- The sliding bolt of a sprung plunger that locks a drone's folding arm open.
- Heights are from the inner face of the hinge cheek, upward.
- Guide barrel: 12 mm bore from 0.5 to 31, then a roof with a 7.1 mm hole up to 34.
- The arm's lock hole lies below the cheek: 10.2 mm in diameter, 10 mm deep.
- Spring round the bolt: 11 mm outside, 9 mm inside, under the roof; 23 mm long when locked, 12 mm when lifted.
- A hand knob is screwed on above the roof by an M4 screw and rests there when locked.
- Travel 11 mm; lifted, the bolt must clear the arm.
- As the arm opens, a 30° ramp pushes the tip up.
- Side load up to 1.1 kN. Rain and ash.
- 1,200 a year.

Four diameters on one axis do all the work, so this is a turned part, 43 mm long. Stainless 303 cuts freely and does not rust in an open barrel.

The nose is 10 mm and reaches 9 mm below the cheek. At 1.1 kN it shears at 1,100 / 78.5 = 14 MPa, and bends at 1,100 × 5.5 / 98 = 62 MPa where it meets the collar. A 1.5 mm chamfer lets it ride up the ramp and find the hole.

Above it an 11.9 mm collar, 7 mm long, guides the pin in the 12 mm bore, and its upper shoulder carries the spring. The 8.4 mm stem fits inside the spring and ends 20 mm up. After 11 mm of travel it meets the barrel's roof, which sets the upper stop; the tip is then 2 mm above the cheek face and free of the arm.

The last 7 mm diameter passes the roof, ends flush with it and is tapped M4, 8 mm deep, for the knob.

The model, in build123d:

```python
"""Lock pin. z = 0 is the middle of the arm, 32 below the inner face of the cheek."""

from functools import cache
from build123d import *

PITCH = {3: 0.5, 4: 0.7, 5: 0.8, 6: 1, 8: 1.25, 10: 1.5, 16: 1, 18: 1.5}
LOCK_D = 10
LOCK_DEEP = 9
LOCK_LIFT = 11
BARREL_TOP = 66
ROOT_HALF = 44
CHEEK_Z = 32
Z = Vector(0, 0, 1)


def hole(at, along, d, deep):
    add(Solid.make_cylinder(d / 2, deep, Plane(Vector(at), z_dir=Vector(along))), mode=Mode.SUBTRACT)


def tapped(at, along, m, deep):
    """A blind thread, and the core drill's run past it."""
    hole(at, along, m, deep)
    hole(at, along, round(m - PITCH[m] + 0.01, 1), deep + 2 * PITCH[m])


def outline(*corners):
    """A face from corners (u, v), or (u, v, radius) where they are rounded."""
    with BuildSketch(mode=Mode.PRIVATE) as shape:
        area = sum(a[0] * b[1] - a[1] * b[0] for a, b in zip(corners, corners[1:] + corners[:1]))
        Polygon(*[c[:2] for c in corners][::1 if area > 0 else -1], align=None)
        for c in corners:
            if len(c) > 2:
                fillet(shape.vertices().sort_by_distance((*c[:2], 0))[0], c[2])
    return shape.sketch


def turned(*corners, at=Plane.XY):
    """Revolves corners (r, z), or (r, z, chamfer), about z."""
    points = []
    for before, c, after in zip(corners[-1:] + corners, corners, corners[1:] + corners[:1]):
        here = Vector(*c[:2])
        points += [here + (Vector(*n[:2]) - here).normalized() * c[2] for n in (before, after)] if len(c) > 2 else [here]
    revolve(at * (Plane.XZ * outline(*[(p.X, p.Y) for p in points])), Axis(at.origin, at.z_dir))


SPRING_FROM, SPRING_TO = ROOT_HALF - 4, BARREL_TOP - 3


@cache
def make_lock_pin():
    r, tip, step = LOCK_D / 2, CHEEK_Z - LOCK_DEEP, SPRING_TO - LOCK_LIFT
    with BuildPart() as pin:
        turned((0, tip), (r, tip, 1.5), (r, CHEEK_Z + 1), (5.95, CHEEK_Z + 1), (5.95, SPRING_FROM), (4.2, SPRING_FROM), (4.2, step), (3.5, step),
               (3.5, BARREL_TOP, 0.3), (0, BARREL_TOP))
        tapped((0, 0, BARREL_TOP), -Z, 4, 8)
    return pin.part


result = make_lock_pin()
```
